- Stiffens the flat side of a boat hull formed from plastic sheet, 4 to 5.5 mm thick. The next supports stand about 280 mm away on either side.
- It is fitted to one open half of the hull before the halves are joined; the same piece should serve left and right halves.
- Hull inside at this station, y from the centre plane and z from the base line, in mm: 84, 478; 94, 488; 136, 554; 163, 650; 179, 864; 169, 962; 141, 1022.
- Keep clear: y below 30, where straps lap the seam, and z below 470, where bilge water runs aft.
- Load: water standing to the deck, a mean of 3 kPa on the side.
- Damp inside, with some bilge water.
- Eight a year.

This is a rib that follows the hull's inside from bilge to shoulder, z = 478 to 1021. Laser-cut 9 mm marine plywood suits it: light, easily bonded, and cut to any curve without a tool. It is varnished, except on the bonded edge.

At 280 mm spacing, 3 kPa puts about 0.85 N/mm on the rib. Over a height of 540 mm that makes 31 N m. The rib is 40 mm deep in the middle, so 9 × 40 mm carries it at 13 MPa, without counting the skin as a flange. Towards the ends the moment falls, and the depth tapers to about 20 mm.

The rib goes into one open half and is pressed home on the wall as it is. Its outer edge therefore needs only a thin glue line, 0.08 mm as drawn. A flat piece with square edges turns over to serve the other half.

The model, in CadQuery:

```python
"""Side frame E, drawn flat: x is the distance from the hull's centre plane, y the height over the base line, and the thickness runs forward along z."""

from math import radians, tan
import cadquery as cq

HULL_WALL = 5
HULL_W, WIDEST_X, PLAN_R = 205, 1750, 38500   # half width, where it lies, radius of the side in plan
RAIL_Z, RAIL_RISE, RAIL_LEAN = 741, 2.5, 24   # the widest line lies in one plane, which rises forward and leans outward
DRAFT = 1.5
HULL_ROWS = [
    (0, 491, 864, 0, 1, 6, 3, 50, 62, 0.62, 0.74),
    (340, 468, 921, 0, 1, 6, 3, 80, 70, 0.60, 0.74),
    (400, 464, 930, 0, 1, 6, 3, 84, 70, 0.60, 0.74),
    (530, 457, 947, 0, 1, 6, 3, 36, 32, 0.59, 0.62),
    (730, 447, 953, 0, 1, 6, 3, 36, 32, 0.58, 0.62),
    (860, 441, 951, 0, 1, 6, 3, 44, 34, 0.58, 0.66),
    (1300, 424, 976, 0, 1, 7, 3, 46, 32, 0.56, 0.67),
    (2100, 415, 1020, 0, 1, 8, 3, 48, 32, 0.55, 0.70),
    (2550, 420, 1046, 0, 1, 9, 3, 52, 34, 0.54, 0.68),
    (2950, 430, 1076, 0, 1, 10, 3, 90, 78, 0.53, 0.50),
    (3300, 443, 1076, 0, 1, 12, 3, 84, 68, 0.52, 0.50),
    (3680, 461, 1076, 0, 1, 14, 3, 74, 52, 0.51, 0.50),
    (4200, 494, 1068, 0, 1, 18, 3, 70, 52, 0.50, 0.48),
    (4640, 526, 1059, 0, 1, 22, 3, 60, 48, 0.50, 0.46),
    (5035, 560, 1046, 50, 0.94, 25, 4, 50, 32, 0.50, 0.45),
    (5200, 576, 1032, 85, 0.90, 24, 5, 48, 28, 0.48, 0.45),
    (5275, 584, 1005, 110, 0.90, 22, 6, 52, 27, 0.46, 0.44),
    (5330, 589, 970, 135, 0.91, 20, 8, 62, 26, 0.44, 0.43),
    (5378, 593, 918, 165, 0.93, 18, 11, 72, 25, 0.43, 0.42),
    (5420, 597, 848, 200, 0.95, 16, 14, 74, 23, 0.42, 0.42),
    (5456, 600, 766, 236, 0.98, 14, 17, 66, 21, 0.42, 0.42),
    (5494, 603, 668, 272, 1, 12, 20, 32, 18, 0.42, 0.42),
]
LOFT_X = [0, 90, 175, 248, 305, 350, 388, 420, 450, 480, 512, 548, 590, 635, 680, 720, 755, 788, 820, 856, 900, 960, 1040, 1150, 1300,
          1500, 1750, 2000, 2220, 2400, 2540, 2650, 2750, 2850, 2950, 3070, 3210, 3360, 3510, 3660, 3820, 4000, 4200, 4400, 4590, 4750,
          4885, 4995, 5080, 5148, 5202, 5246, 5283, 5315, 5344, 5370, 5394, 5416, 5437, 5457, 5476, 5494]
GIRTH = [-0.02, 0.05, 0.14, 0.26, 0.4, 0.55, 0.7, 0.82, 0.92, 1, 1.05, 1.12, 1.22, 1.35, 1.5, 1.68, 1.86, 2, 2.14, 2.32, 2.5, 2.65, 2.78, 2.88, 2.95, 3.01]
BOND = 0.08                             # glue line of straps, blocks and side frames, which are pressed home on one shell as it is
GLUE_GAP = 2                            # here only a clearance, as from the straps along the seam; the rib's own glue line is BOND
PLY = 9
SECTION_STEP = 7
SIDE_FRAMES = {"A": 1520, "B": 1810, "C": 2080, "D": 2400, "E": 3030, "F": 3320, "G": 3614, "H": 4090, "I": 4395}
SIDE_FRAME_DEPTHS, SIDE_FRAME_ENDS = (18, 30, 37, 40, 40, 40, 37, 30, 18), (45, 55)
LAP_W = 60
FORE = cq.Vector(1, 0, 0)


def faired(x):
    """The row at x, on curves that pass through HULL_ROWS and never overshoot them."""
    k = min(max(sum(r[0] <= x for r in HULL_ROWS) - 1, 0), len(HULL_ROWS) - 2)

    def rate(i):
        i = min(max(i, 0), len(HULL_ROWS) - 2)
        a, b = HULL_ROWS[i], HULL_ROWS[i + 1]
        return [(v - u) / (b[0] - a[0]) for u, v in zip(a, b)]

    def slope(i):
        return [2 * p * q / (p + q) if p * q > 0 else 0 for p, q in zip(rate(i - 1), rate(i))]

    a, b = HULL_ROWS[k], HULL_ROWS[k + 1]
    h = b[0] - a[0]
    t = (x - a[0]) / h
    return [(1 + 2 * t) * (1 - t) ** 2 * u + t * (1 - t) ** 2 * h * p + t * t * (3 - 2 * t) * v + t * t * (t - 1) * h * q
            for u, v, p, q in zip(a, b, slope(k), slope(k + 1))]


def widest(x):
    """The widest line of the hull, which the side rail follows."""
    y = HULL_W - (x - WIDEST_X) ** 2 / (2 * PLAN_R)
    return cq.Vector(x, y, RAIL_Z + x * tan(radians(RAIL_RISE)) + (y - HULL_W) * tan(radians(RAIL_LEAN)))


def skin(x, s):
    """A point of the port side: s is 0 at the keel, 1 at the widest line, 2 on the shoulder and 3 at the crown; three conics."""
    _, keel, crown, drop, share, deadrise, camber, knuckle, inset, bilge, shoulder = faired(x)
    w, mid = widest(x).y * share, widest(x).z - drop
    edge = cq.Vector(x, w - inset, crown - (w - inset) * tan(radians(camber)))
    bend = cq.Vector(x, w, edge.z - knuckle)
    corners = [cq.Vector(x, 0, keel), cq.Vector(x, w, keel + w * tan(radians(deadrise))), cq.Vector(x, w, mid), bend,
               (bend + edge) * 0.5, edge, cq.Vector(x, 0, crown)]
    k = min(max(int(s), 0), 2)
    t, full = s - k, shoulder if k else bilge
    weights = ((1 - t) ** 2, 2 * t * (1 - t) * full / (1 - full), t * t)
    return sum((p * u for p, u in zip(corners[2 * k:], weights)), cq.Vector()) * (1 / sum(weights))


def outward(x, s):
    return (skin(x, s + 0.001) - skin(x, s - 0.001)).cross(skin(x + 0.5, s) - skin(x - 0.5, s)).normalized()


def faired_body(depth):
    """The port half of the faired hull, that deep under the skin; it runs a little past the centre plane."""
    middle = [skin(WIDEST_X * 2, s) for s in GIRTH]
    run = [sum((b - a).Length ** 0.75 for a, b in zip(middle, middle[1:k + 1])) for k in range(len(GIRTH))]

    def square(x, y, z):
        """Both end sections are flat, and the transom has draft."""
        return cq.Vector(x - depth if x else depth + y * tan(radians(2 * DRAFT)), y, z)

    sections = []
    for x in LOFT_X:
        end = x in (0, LOFT_X[-1])
        stations = [x if not end else x - depth * (1 - outward(x, s).x) if x else depth for s in GIRTH]
        points = [skin(station, s) - outward(station, s) * depth for station, s in zip(stations, GIRTH)]
        points += [cq.Vector(p.x, -30, p.z) for p in (points[-1], points[0])]
        if end:
            points = [square(x, p.y, p.z) for p in points]
        back = [*points[-3:], points[0]]
        sections.append(cq.Wire.assembleEdges([cq.Edge.makeSpline(points[:-2], parameters=run),
                                               *[cq.Edge.makeLine(a, b) for a, b in zip(back, back[1:])]]))
    return cq.Solid.makeLoft(sections)


def arcs(outline, points):
    for k in range(0, len(points) - 2, 2):
        a, middle, b = [cq.Vector(*p) for p in points[k:k + 3]]
        if (middle - a).cross(b - a).Length < 0.01 * (b - a).Length:
            outline = outline.lineTo(*points[k + 2])
        else:
            outline = outline.threePointArc(points[k + 1], points[k + 2])
    return outline


def inside_line(body, x):
    """The inside of the left shell at a station."""
    window = cq.Workplane("YZ", origin=(x, 0, 0)).rect(2 * HULL_W, 2000, centered=False).val()
    section = cq.Face.makeFromWires(window).intersect(body)
    return next(e for e in section.Edges() if e.positionAt(0.5).y > 1)


def along(line, share):
    """Point and upward tangent of an inside line, at that share of its length from the keel."""
    if line.positionAt(0).z < line.positionAt(1).z:
        return line.positionAt(share), line.tangentAt(share)
    return line.positionAt(1 - share), line.tangentAt(1 - share) * -1


def closest(line, p, share):
    """The point of an inside line that lies closest to p, sought from that share of its length."""
    for _ in range(12):
        q, tangent = along(line, share)
        share = min(max(share + (p - q).dot(tangent) / line.Length(), 0), 1)
    return along(line, share)[0]


def inside(girth, gap):
    """y and z of the point that lies so far inside the shell, at that girth from the keel, from x to one plywood thickness further forward."""
    share = girth / aft_line.Length()
    p, tangent = along(aft_line, share)
    out = tangent.cross(FORE)
    moved = p - out * (gap + max(0, (p - closest(fore_line, p + FORE * PLY, share)).dot(out)))
    return moved.y, moved.z


def girth_at(z):
    """From the keel to where the shell's inside first reaches that height."""
    return aft_line.Length() * next((k for k in range(201) if along(aft_line, k / 200)[0].z >= z), 200) / 200


def frame_edge(start, end, gap):
    """A line that runs so far inside the shell, between two girths."""
    steps = 2 * round((end - start) / SECTION_STEP / 2)
    return [inside(start + (end - start) * k / steps, gap) for k in range(steps + 1)]


x = SIDE_FRAMES["E"]
hull = faired_body(HULL_WALL)
aft_line, fore_line = inside_line(hull, x), inside_line(hull, x + PLY)

low = skin(x, 0).z + SIDE_FRAME_ENDS[0]
high = skin(x, 3).z - SIDE_FRAME_ENDS[1]
start, end = girth_at(low - max(SIDE_FRAME_DEPTHS) / 2), girth_at(high + GLUE_GAP)
outer = frame_edge(start, end, BOND)
inner = [inside(start + (end - start) * k / (len(SIDE_FRAME_DEPTHS) - 1), depth) for k, depth in enumerate(SIDE_FRAME_DEPTHS)]

outline = arcs(cq.Workplane("XY").moveTo(*outer[0]), outer)
outline = arcs(outline.lineTo(*inner[-1]), inner[::-1])
frame = outline.close().extrude(PLY)
frame = frame.intersect(
    cq.Workplane("XY").box(HULL_W, high - low, PLY, centered=False).translate((LAP_W / 2 + GLUE_GAP, low, 0))
)

result = frame
```
